The hinged cover of a three-pole fuse holder is built on this frame. It carries a 2 mm front panel, a lock and three clear panes, 39 x 155 mm, that slide 5 mm up or down at x 0 and ±78.

Datum: x from the centre, y rearward and z upward from the pivot axis.
- Side walls: 16 mm pivot holes from x ±119; the pivots leave through grooves ending at x ±123.5. The chassis face is at x ±111.3.
- Open at 81°, it rests on stops at y -0.6, z 45 to 66, x ±119 to ±122. Someone leans on the grip with 150 N.
- Shut, it meets a screen at y -19, z 283, and latches in wall windows at y -12 to -4, z 194 to 206, inner face x ±122. One hand opens it with under 50 N.
- Phase barriers at x ±39 reach y -65 between z 32 and 252. From z 184 to 235 they stop at y -60, under a contact guard whose front is at y -62; its three domes, 19 mm across at x 0 and ±78, z 220.5, stand out to y -65.2.
- A fixed lower shield stands at y -19 to -16.5 and reaches up to z 14 where the cover's cheeks swing past it.
- Stay within x ±125, y -102 and z 382.
- No finger may reach live metal. Make 4,000 a year.

Leaning on the open cover is the worst load. The grip is 322 mm from the pivot and the stop pins 56.5 mm, so each pin takes 150 x 322 / 56.5 / 2 = 430 N. The pins are 13 mm across, on cheeks that thin from 4.5 to 3.6 mm towards the rear and run in the 7.7 mm between the chassis and the wall's ribs. I estimate 65 MPa in the cheeks against the 66 I allow, so this must be tested.

The catches are arms 2.2 mm thick, whose barbs enter the walls by 2 mm. Slits beside them lengthen the free part from 11 to 24 mm. That brings the strain from 5.5% down to 1.5 x 2.2 x 2 / 24² = 1.1%, and makes them far softer to open.

A pocket 174 mm wide takes four fingers. It has a back wall up to z 284; above that, the screen closes it. Pairs of ribs lap the barriers by 2.5 mm over most of their length, to lengthen the way between phases. Notched rails guide the panes.

The shell is 2.5 mm thick, injection moulded in flame-retardant PA6 with 30% glass for the hinge's sake. Side slides form cheeks and catches.

The part in CadQuery (millimetres):

```python
"""Cover frame. Here the pivot axis lies at y 19, z 78; the axes point as in the brief."""

import cadquery as cq
from math import cos, radians, sin, sqrt, tan

DRAFT = 0.6
LEAN = tan(radians(DRAFT))
WALL = 2.5
PLAY = 0.2
SIDES = (-1, 1)
HALF = 125
MID = 220
BOTTOM, TOP = MID - 162, MID + 162
PITCH = 78
POLES = (-PITCH, 0, PITCH)
BARRIERS = (-PITCH / 2, PITCH / 2)
BACK = 98
SIDE_IN = HALF - 3
CATCH_Y = 7
CATCH_Z = 58
CATCH_W = 8
CATCH_RAMP = tan(radians(33))
PIVOT_Y, PIVOT_Z, PIVOT_D, HUB_D = 19, MID - 142, 16, 20
CHEEK_R = 64.5
BEARING_X = SIDE_IN - 3
GROOVE_X = SIDE_IN + 1.5
PIN_R, PIN_D, PIN_ANGLE = 56.5, 13, 3
FACE_R, FACE_Y, FACE_Z = 1070, -58, 232
COVER_HALF, COVER_REAR, COVER_LOW, COVER_TOP = 122.5, -3, 106, 410
GRIP_LOW, GRIP_REAR, GRIP_CROWN, GRIP_TOP_Y = 375, -35, (-52, 393), -46.5
POCKET_HALF, POCKET_LOW, POCKET_BACK, POCKET_SLOPE, LEDGE = 87, 335, -9, 13, 362
BAND_LOW, BAND_HIGH = (142.5, 137.5), (304, 311.5)  # at the sides, in the middle
PANEL_T, CHANNEL, LINING, CHEEK_INSET, CHEEK_T = 2, 4.7, 2.2, 8.7, 4.5
CHEEK_OUT = COVER_HALF - CHEEK_INSET + CHEEK_T
BEADS = (BAND_LOW[0] + 12, BAND_HIGH[0] - 9)
BEAD_W = 10
BEAD_NOTCH = COVER_REAR - 4
PROP_X = 30
CATCH_ROOT, CATCH_ARM, CATCH_BARB, CATCH_SET, CATCH_SLIT_W = COVER_REAR - 13, 14, 2, 0.2, 2
CATCH_SLITS = [MID + CATCH_Z + s * (CATCH_ARM + CATCH_SLIT_W) / 2 for s in SIDES]
SIGHT_W = 27
SIGHT_LOW = 152
SIGHT_HIGH = 294.5
PANE_W = 39
PANE_LOW = 146
PANE_HIGH = 301
PANE_TRAVEL = 5
DETENT = 0.5
LOCK_X = 68.5
LOCK_Z = 328
LOCK_L = 40.5
LOCK_H = 13
LOCK_TRAVEL = 8
SEAL_X, SEAL_Y, SEAL_D, EYE_W = 79, -53.3, 2, 5
LOCK_SEAT = -50.5
LOCK_COLLAR = -35
LOCK_SLOT = 9
LOCK_LEG = 95.5
GUARD_Y = -41
GUARD_T = 2


def front(y):
    """Sketch plane in x and z; it extrudes toward the front."""
    return cq.Workplane("XZ", origin=(0, y, 0))


def side(x):
    """Sketch plane in y and z."""
    return cq.Workplane("YZ", origin=(x, 0, 0))


def level(z):
    """Sketch plane in x and y."""
    return cq.Workplane("XY", origin=(0, 0, z))


def rect(plane, u0, u1, v0, v1):
    """A rectangle by its edges."""
    return plane.moveTo((u0 + u1) / 2, (v0 + v1) / 2).rect(abs(u1 - u0), abs(v1 - v0))


def drafted(profile, amount):
    """An arched outline, extruded with draft."""
    start = profile.val()
    end = start.offset2D(-abs(amount) * LEAN, "intersection")[0].translate(profile.plane.zDir * amount)
    return cq.Workplane(obj=cq.Solid.makeLoft([start, end], True))


def polar(r, angle):
    """A place in y and z about the cover's pivot."""
    return PIVOT_Y + r * cos(radians(angle)), PIVOT_Z + r * sin(radians(angle))


def face_at(z, depth=0):
    """A place in y and z on the cover's convex face, or under it."""
    return FACE_Y + FACE_R - sqrt((FACE_R - depth) ** 2 - (z - FACE_Z) ** 2), z


def crest(x, s, tip, z):
    """The corners of a notch in a window's rail."""
    return [(x + s * (tip - 1), z - 2), (x + s * tip, z - 0.5), (x + s * tip, z + 0.5), (x + s * (tip - 1), z + 2)]


def cover_plan(inset):
    """The cover's width, with its draft."""
    near, far = ((COVER_HALF - inset + (y - COVER_REAR) * LEAN, y) for y in (FACE_Y - 10, BACK))
    return level(0).polyline([near, far, (-far[0], far[1]), (-near[0], near[1])]).close().extrude(COVER_TOP + 10)


def vault(depth, inset=0):
    """All that lies deeper than this under the convex face and the sides."""
    return (
        side(-HALF)
        .moveTo(*face_at(BOTTOM, depth))
        .threePointArc(face_at(FACE_Z, depth), face_at(COVER_TOP, depth))
        .lineTo(10, COVER_TOP)
        .lineTo(10, BOTTOM)
        .close()
        .extrude(2 * HALF)
        .intersect(cover_plan(inset))
    )


def cover_body(inset):
    """The cover as a solid, or its hollow."""
    profile = (
        side(-HALF)
        .moveTo(*face_at(COVER_LOW))
        .threePointArc(face_at(FACE_Z), face_at(GRIP_LOW))
        .threePointArc(GRIP_CROWN, (GRIP_TOP_Y, COVER_TOP))
        .lineTo(10, COVER_TOP + 1)
        .lineTo(10, COVER_LOW - 0.7)
        .close()
    )
    if inset:
        profile = profile.offset2D(-inset)
    return (
        profile.extrude(2 * HALF)
        .edges("|X")
        .edges(cq.selectors.NearestToPointSelector((0, GRIP_TOP_Y, COVER_TOP)))
        .fillet(4 - inset)
        .intersect(cover_plan(inset))
    )


def band(grow, depth, inset):
    """The field of the front panel, from outside down to this depth."""
    field = (
        front(FACE_Y - 2)
        .moveTo(-HALF, BAND_LOW[0] - grow)
        .threePointArc((0, BAND_LOW[1] - grow), (HALF, BAND_LOW[0] - grow))
        .lineTo(HALF, BAND_HIGH[0] + grow)
        .threePointArc((0, BAND_HIGH[1] + grow), (-HALF, BAND_HIGH[0] + grow))
        .close()
    )
    return drafted(field, FACE_Y - 2).cut(vault(depth, inset))


def pocket(grow):
    """The finger pocket: arched roof, rising floor."""
    w, low, back = POCKET_HALF + grow, POCKET_LOW - grow, POCKET_BACK + grow
    opening = (
        front(FACE_Y)
        .moveTo(-w, GRIP_LOW - 0.5 + grow)
        .threePointArc((0, GRIP_LOW + 3.5 + grow), (w, GRIP_LOW - 0.5 + grow))
        .lineTo(w, low - 5)
        .lineTo(-w, low - 5)
        .close()
    )
    corner = (back, low + (back - FACE_Y) * tan(radians(POCKET_SLOPE)))
    section = (
        side(-HALF)
        .polyline([(FACE_Y, low), corner, (back, COVER_TOP), (FACE_Y, COVER_TOP)])
        .close()
        .extrude(2 * HALF)
        .edges("|X")
        .edges(cq.selectors.NearestToPointSelector((0, *corner)))
        .fillet(4 + grow)
    )
    return drafted(opening, FACE_Y).intersect(section)


def finger_room():
    """The fingers come out of the pocket behind the grip."""
    return (
        side(-HALF)
        .polyline([(GRIP_REAR, LEDGE - GRIP_REAR * LEAN), (0, LEDGE), (0, COVER_TOP + 5), (GRIP_REAR, COVER_TOP + 2)])
        .close()
        .extrude(2 * HALF)
        .intersect(cover_plan(WALL))
    )


def corner_recess():
    """The recess in each side of the cover, under the front panel."""
    low, high = COVER_LOW + 2, BAND_LOW[0] - 2
    return (
        side(HALF)
        .polyline([face_at(low, 2), (5, low), (5, high), face_at(high, 2)])
        .close()
        .extrude(CHEEK_OUT - HALF, taper=1)
    )


def cheek():
    """Pivot cheek; its hooked slot passes round the lower shield as the cover opens."""
    inner, outer = (cq.selectors.NearestToPointSelector((CHEEK_OUT, *polar(r, 52))) for r in (14, 25))
    body = (
        side(CHEEK_OUT)
        .moveTo(*polar(CHEEK_R, -8))
        .threePointArc(polar(CHEEK_R, 36), polar(CHEEK_R, 80))
        .lineTo(COVER_REAR, BAND_LOW[0] + 1)
        .lineTo(*face_at(BAND_LOW[0] + 2, 1))
        .lineTo(*face_at(COVER_LOW + 1, 1))
        .lineTo(COVER_REAR, COVER_LOW + 1)
        .lineTo(*polar(25, 115))
        .threePointArc(polar(25, 85), polar(25, 52))
        .lineTo(*polar(14, 52))
        .lineTo(*polar(HUB_D / 2 - 1, 90))
        .lineTo(*polar(HUB_D / 2 - 1, -90))
        .close()
        .extrude(-CHEEK_T - 1)
        .edges("|X")
        .edges(inner + outer)
        .fillet(3)
    )
    body = body.union(side(CHEEK_OUT).moveTo(PIVOT_Y, PIVOT_Z).circle(HUB_D / 2).extrude(-CHEEK_T - 1))
    body = body.cut(cover_plan(CHEEK_INSET))
    pivot, pin = polar(0, 0), polar(PIN_R, PIN_ANGLE)
    for at, d, end in ((pivot, HUB_D - 1, BEARING_X - PLAY), (pivot, PIVOT_D - 0.3, GROOVE_X - 0.3), (pin, PIN_D, SIDE_IN - PLAY)):  # shoulder, hollow pivot and stop pin
        body = body.union(side(CHEEK_OUT).moveTo(*at).circle(d / 2).extrude(end - CHEEK_OUT))
    for at, d in ((pivot, PIVOT_D - 2 * WALL), (pin, PIN_D - 2 * WALL)):
        body = body.cut(side(HALF).moveTo(*at).circle(d / 2).extrude(CHEEK_OUT - HALF, taper=1))
    return body


def catch():
    """Springy arm that clicks into the side wall; it is ramped both ways, and preset so that it draws the cover shut."""
    out, tip, seat = COVER_HALF - PANEL_T - 0.1, SIDE_IN + CATCH_BARB, CATCH_Y - CATCH_SET * CATCH_RAMP
    arm = rect(
        front(COVER_REAR), out - LINING, out, MID + CATCH_Z - CATCH_ARM / 2, MID + CATCH_Z + CATCH_ARM / 2
    ).extrude(COVER_REAR - CATCH_Y - CATCH_W + 1, taper=DRAFT)
    barb = (
        level(MID + CATCH_Z - 3)
        .polyline([
            (out - 1, seat + (out - 1 - SIDE_IN) * CATCH_RAMP),
            (tip, seat + CATCH_BARB * CATCH_RAMP),
            (tip, CATCH_Y + 2),
            (out - 1, CATCH_Y + CATCH_W - 1),
        ])
        .close()
        .extrude(6)
    )
    return arm.union(barb)


def sights(plane, grow=0):
    """The three window openings, with arched ends."""
    w, low, high = SIGHT_W / 2 + grow, SIGHT_LOW - grow, SIGHT_HIGH + grow
    for x in POLES:
        plane = (
            plane.moveTo(x - w, high - 5)
            .threePointArc((x, high), (x + w, high - 5))
            .lineTo(x + w, low + 3)
            .threePointArc((x, low), (x - w, low + 3))
            .close()
        )
    return plane


def cover_trim():
    """What is cut from the cover's back: a straight rim, swept forward to the grip."""
    return (
        side(-2 * HALF)
        .moveTo(COVER_REAR, GRIP_LOW + 2)
        .threePointArc((-17, 398), (GRIP_REAR, COVER_TOP + 0.5))
        .lineTo(GRIP_REAR, 500)
        .lineTo(200, 500)
        .lineTo(200, 0)
        .lineTo(COVER_REAR, 0)
        .close()
        .extrude(4 * HALF)
    )


lock_end, seat = LOCK_X + LOCK_L + LOCK_TRAVEL, PANEL_T + 0.1
frame = cover_body(0).cut(cover_body(WALL))
frame = frame.union(band(WALL, CHANNEL + LINING, seat + LINING))  # wall behind the front panel
frame = frame.union(pocket(WALL))

# ledge that roofs the fuse bays
frame = frame.union(rect(front(FACE_Y), -HALF, HALF, LEDGE - WALL, LEDGE - FACE_Y * LEAN).extrude(FACE_Y, taper=DRAFT))

# ribs that lap each barrier on both sides
frame = frame.union(
    front(FACE_Y)
    .pushPoints([(x + s * 3.4, (COVER_LOW + LEDGE) / 2) for x in BARRIERS for s in SIDES])
    .rect(1.8, LEDGE - COVER_LOW)
    .extrude(FACE_Y - GUARD_Y + GUARD_T + 0.5, taper=DRAFT)
)

# wall behind the seal's slot
frame = frame.union(rect(front(LOCK_SEAT), SEAL_X - 3, SEAL_X + 3, LOCK_Z - 15.5, LOCK_Z).extrude(3))

# seat and collar of the lock
frame = frame.union(rect(front(LOCK_SEAT + 2), LOCK_X - 2, HALF, LOCK_Z - LOCK_H / 2 - 2, POCKET_LOW + 1).extrude(5))
frame = frame.union(
    rect(front(LOCK_SEAT), LOCK_LEG - 3, HALF, LOCK_Z - LOCK_SLOT / 2 - 2, LOCK_Z + LOCK_SLOT / 2 + 2)
    .extrude(LOCK_SEAT - LOCK_COLLAR, taper=DRAFT)
)
frame = frame.intersect(cover_body(0)).cut(cover_trim())

for feature in (cheek(), catch()):
    frame = frame.union(feature).union(feature.mirror("YZ"))
recess = corner_recess()
frame = frame.cut(recess).cut(recess.mirror("YZ"))
frame = frame.cut(band(PLAY, CHANNEL, seat)).cut(pocket(0)).cut(finger_room())

# closing stops
frame = frame.union(
    front(COVER_REAR)
    .pushPoints([(x, LEDGE - 1) for x in BARRIERS])
    .rect(20, 1.6)
    .extrude(COVER_REAR - (TOP - WALL - LEDGE) * LEAN)
)

# notched rails and end stops of the windows
rails, notches = front(FACE_Y), front(FACE_Y)
for x in POLES:
    for s in SIDES:
        rails = rect(rails, x + s * (PANE_W / 2 + PLAY), x + s * (PANE_W / 2 + 2.2), BAND_LOW[1] - 1, BAND_HIGH[1] + 1)
        for step in (-PANE_TRAVEL, 0, PANE_TRAVEL):
            notches = notches.polyline(crest(x, s, PANE_W / 2 + PLAY + DETENT, FACE_Z + step)).close()
    rails = rect(rails, x - 1, x + 1, BAND_LOW[1] - 1, PANE_LOW - PANE_TRAVEL)
    rails = rect(rails, x - 1, x + 1, PANE_HIGH + PANE_TRAVEL, BAND_HIGH[1] + 1)
rails = rails.extrude(-15).cut(notches.extrude(-15))
props = front(FACE_Y).pushPoints([(s * PROP_X, FACE_Z) for s in SIDES]).circle(2.6).extrude(-15)  # props under the panel
frame = frame.union(rails.union(props).intersect(vault(PANEL_T)).intersect(band(1, CHANNEL + 1, seat)))
frame = frame.cut(sights(front(FACE_Y), 0.3).extrude(-12))

# eye for the seal wire; it stands 1 proud, so that its core pin clears the grip
frame = frame.union(
    rect(front(SEAL_Y), SEAL_X - EYE_W / 2, SEAL_X + EYE_W / 2, LOCK_Z - 9.5, LOCK_Z - LOCK_H / 2 - PLAY)
    .extrude(EYE_W / 2 - PLAY)
)

# blind slots lead the wire in and out, all outside the cover
for z0, z1 in ((LOCK_Z - 14, LOCK_Z - 9.5), (LOCK_Z, POCKET_LOW + 5)):
    frame = frame.cut(
        rect(front(SEAL_Y + SEAL_D / 2 + PLAY), SEAL_X - SEAL_D / 2 - PLAY, SEAL_X + SEAL_D / 2 + PLAY, z0, z1).extrude(5)
    )
frame = frame.cut(level(LOCK_Z - 10).moveTo(SEAL_X, SEAL_Y).circle(SEAL_D / 2).extrude(20))

frame = frame.cut(
    rect(front(LOCK_SEAT), LOCK_X, lock_end, LOCK_Z - LOCK_H / 2 - PLAY, LOCK_Z + LOCK_H / 2 + PLAY).extrude(5)
)

# slot of the lock
frame = frame.cut(
    rect(front(LOCK_SEAT), LOCK_LEG - 1, lock_end, LOCK_Z - LOCK_SLOT / 2 - 0.3, LOCK_Z + LOCK_SLOT / 2 + 0.3)
    .extrude(LOCK_SEAT - LOCK_COLLAR, taper=DRAFT)
)

# ridge of its detent
frame = frame.union(
    front(LOCK_COLLAR)
    .polyline([(-1, 0.3), (-0.15, -0.5), (0.15, -0.5), (1, 0.3)])
    .close()
    .extrude(2)
    .translate((LOCK_X + LOCK_L, 0, LOCK_Z + LOCK_SLOT / 2))
)

# flutes of the grip
crown = cq.Edge.makeThreePointArc(
    cq.Vector(*face_at(GRIP_LOW)), cq.Vector(*GRIP_CROWN), cq.Vector(GRIP_TOP_Y, COVER_TOP)
)
flutes = [crown.positionAt(0.17 + 0.1 * i) for i in range(7)]
frame = frame.cut(side(-HALF).pushPoints([(p.x - 0.6, p.y) for p in flutes]).circle(1.1).extrude(2 * HALF))

# notches for the panel's beads
frame = frame.cut(
    front(COVER_REAR)
    .pushPoints([(s * COVER_HALF, z) for s in SIDES for z in BEADS])
    .rect(12, BEAD_W + 1)
    .extrude(COVER_REAR - BEAD_NOTCH)
)

# slits that lengthen the catches
frame = frame.cut(
    front(COVER_REAR)
    .pushPoints([(s * COVER_HALF, z) for s in SIDES for z in CATCH_SLITS])
    .rect(12, CATCH_SLIT_W)
    .extrude(COVER_REAR - CATCH_ROOT)
)

result = frame
```
